Two of a spraying drone's four legs, front right and rear left, meet the frame at the same compound angle. One part must serve both. 20,000 a year.

Datum: the point on the centreline of the beam's underside where the leg's axis meets it.

- The beam is 25 mm wide and 50 mm high. It has M4 tapped holes in its underside, 23 mm each way along it, and in its outer flank, 15 and 35 mm above the underside, in line with the datum.
- The leg is a 22 mm tube. Going down, it leans outboard by 13.8° and, seen from outside, to the right by 7.6°. Its end lies 14 mm from the datum along its axis, and a 4.2 mm cross hole lies at 48 mm.
- A tank hangs 17 mm inboard of the datum.
- Landing on two feet puts 351 N upward on the leg, 134 mm sideways from the datum: 47 N m.
- A bent leg must be replaceable in the field.
- Wet, with chemical mist.

The leg pries at the beam with 47 N m, mostly sideways. Screws in the underside alone would have a short lever across a 25 mm beam, so the socket wraps the corner: a 4 mm pad below and a 3 mm upstand on the outer flank, with two screws in each. The upstand is 42 mm high and narrows upward, because it only has to reach the upper screw.

The barrel holds 48 mm of the leg in a 22.1 mm bore. It is 28 mm across at its mouth, and 47,000 / 1,319 = 36 MPa there at most, low for A380. One cross bolt keeps the leg in, so a bent leg comes out of the socket with two hand tools, once its tees are undone.

The compound angle would be slow to machine from solid but costs nothing in a die. The part is die-cast with the barrel drafted 0.8°, then bored and drilled. Above the leg's end a narrower core keeps the metal thin and leaves a shoulder that stops the tube. On the inboard side it stays about 15 mm from the datum, clear of the tank.

The part in build123d (millimetres):

```python
"""Leg socket B."""

import math
from build123d import *

DRAFT = 1.5
BEAM_Y = 152.5
BEAM_W = 25
BEAM_Z = (496, 546)
LEG_D = 22
LEG_TOP = (88, BEAM_Y, BEAM_Z[0])
LEG_FOOT = (152, 270, 17)
LEG_SOCKET_D, LEG_SOCKET_L, LEG_START, LEG_BOLT = 28, 62, 14, 48
LEG_FOOT_SCREWS, LEG_SIDE_SCREWS = (-23, 23), (15, 35)
CUT = Mode.SUBTRACT
ALONG_X, ALONG_Y = Plane.YZ, Plane.XZ  # sketches in (y, z) raised along x; in (x, z) raised along -y


def tan(degrees):
    return math.tan(math.radians(degrees))


def both_ends(half):
    return half + [(-x, y, r) for x, y, r in reversed(half)]


def inset(corners, by, least=0.5):
    """The outline moved inward; rounded corners keep the least radius."""
    turn = math.copysign(1, sum(a[0] * b[1] - b[0] * a[1] for a, b in zip(corners, corners[1:] + corners[:1])))
    moved = []
    for a, b, c in zip(corners[-1:] + corners[:-1], corners, corners[1:] + corners[:1]):
        u, v = (Vector(q[0] - p[0], q[1] - p[1]).normalized() for p, q in ((a, b), (b, c)))
        shift = Vector(-u.Y - v.Y, u.X + v.X) * (turn * by / (1 + u.dot(v)))
        moved.append((b[0] + shift.X, b[1] + shift.Y, b[2] and max(b[2] - by * math.copysign(1, turn * u.cross(v).Z), least)))
    return moved


def sketch(corners):
    with BuildSketch() as outline:
        Polygon(*[c[:2] for c in corners], align=None)
        for radius in sorted({c[2] for c in corners if len(c) > 2 and c[2]}):
            spots = [Vector(c[:2]) for c in corners if c[2:] == (radius,)]
            fillet([v for v in outline.vertices() if any((Vector(v) - s).length < 1e-4 for s in spots)], radius)
    return outline.sketch.face()


def lofted(rows, mode=Mode.ADD, on=Plane.XY, places=(Location(),)):
    """Straight-sided loft through rows of (height, outline); its flat sides are true planes."""
    skin = Solid.make_loft([Pos(0, 0, z) * sketch(corners).outer_wire() for z, corners in rows], ruled=True)
    flat = lambda face: Face(Wire.make_polygon([edge @ 0 for edge in face.outer_wire().order_edges()]))
    solid = Solid(Shell([flat(face) if face.geom_type == GeomType.BSPLINE and face.is_planar else face for face in skin.faces()]))
    return add([on.location * place * solid for place in places], mode=mode)


def pad(corners, z0, z1, draft=0, mode=Mode.ADD, on=Plane.XY):
    """The outline at z0 extruded to z1, narrowing by the draft."""
    if draft:
        return lofted([(z0, corners), (z1, inset(corners, abs(z1 - z0) * tan(draft)))], mode, on)
    return extrude(on.offset(z0) * sketch(corners), amount=z1 - z0, dir=on.z_dir, mode=mode)


def spun(profile, at=((0, 0),), mode=Mode.ADD, on=Plane.XY):
    """The profile of (radius, height) revolved about the plane's normal, at each spot."""
    with BuildPart() as ring:
        revolve(Plane.XZ * sketch(profile), Axis.Z)
    return add([on.location * Pos(*spot) * ring.part.solid() for spot in at], mode=mode)


def peg(d, z0, z1, draft=0, at=((0, 0),), mode=Mode.ADD, on=Plane.XY):
    """A round boss, d across at z0, narrowing toward z1."""
    return spun([(0, z0), (d / 2, z0), (d / 2 - abs(z1 - z0) * tan(draft), z1), (0, z1)], at, mode, on)


def bore(d, z0, z1, draft=0, at=((0, 0),), on=Plane.XY):
    return peg(d, z0, z1, draft, at, CUT, on)


LEG_WAY = (Vector(LEG_TOP) - Vector(LEG_FOOT)).normalized()


def on_leg(z, sx=1, sy=1):
    x, y, _ = Vector(LEG_FOOT) + LEG_WAY * ((z - LEG_FOOT[2]) / LEG_WAY.Z)
    return Vector(sx * x, sy * y, z)


def up_leg(sx=1, sy=1):
    return Vector(sx * LEG_WAY.X, sy * LEG_WAY.Y, LEG_WAY.Z)


def leg_place(sx=1, sy=1):
    """At the beam's underside, z up the leg."""
    up = up_leg(sx, sy)
    return Plane(on_leg(LEG_TOP[2], sx, sy), x_dir=Vector(sy, 0, 0) - up * (sy * up.X), z_dir=up).location


LEG_PAD, LEG_UPSTAND = 4, 3


def beam_in_leg(sx):
    """The beam's underside, as seen from a left leg's socket."""
    return leg_place(sx, 1).inverse() * Pos(on_leg(LEG_TOP[2], sx, 1))


raw = False
sx = -1
raw = raw

beam, edge = beam_in_leg(sx), BEAM_W / 2
with BuildPart() as socket:
    pad([(-15, -LEG_PAD, 0), (edge + LEG_UPSTAND + 1.5, -LEG_PAD, 0), (edge + LEG_UPSTAND, 10, 0), (edge + LEG_UPSTAND, 42, 0), (edge, 42, 0), (edge, 0, 1), (-15, 0, 0)],
        -40, 40, on=Plane(beam * ALONG_X.location))
    pad(both_ends([(30, -LEG_PAD, 0), (10, 42, 6)]), -30, 30, mode=Mode.INTERSECT, on=Plane(beam * ALONG_Y.location))
    with BuildPart() as barrel:
        peg(LEG_SOCKET_D, -LEG_SOCKET_L, 4, -0.8)
        split(bisect_by=Plane(beam).offset(-1), keep=Keep.BOTTOM)
    if raw:
        bore(LEG_D - 1, -LEG_SOCKET_L, -LEG_START, DRAFT)
    else:
        bore(LEG_D + 0.1, -LEG_SOCKET_L, -LEG_START)
        bore(4.2, -20, 20, at=[(0, -LEG_BOLT)], on=ALONG_X)
        bore(4.5, -LEG_PAD - 1, 1, at=[(x, 0) for x in LEG_FOOT_SCREWS], on=Plane(beam))
        bore(4.5, -edge + 1, -edge - 6, at=[(0, z) for z in LEG_SIDE_SCREWS], on=Plane(beam * ALONG_Y.location))
    bore(LEG_D - 4, -LEG_START - 1, -5, 3)

result = socket.part
```
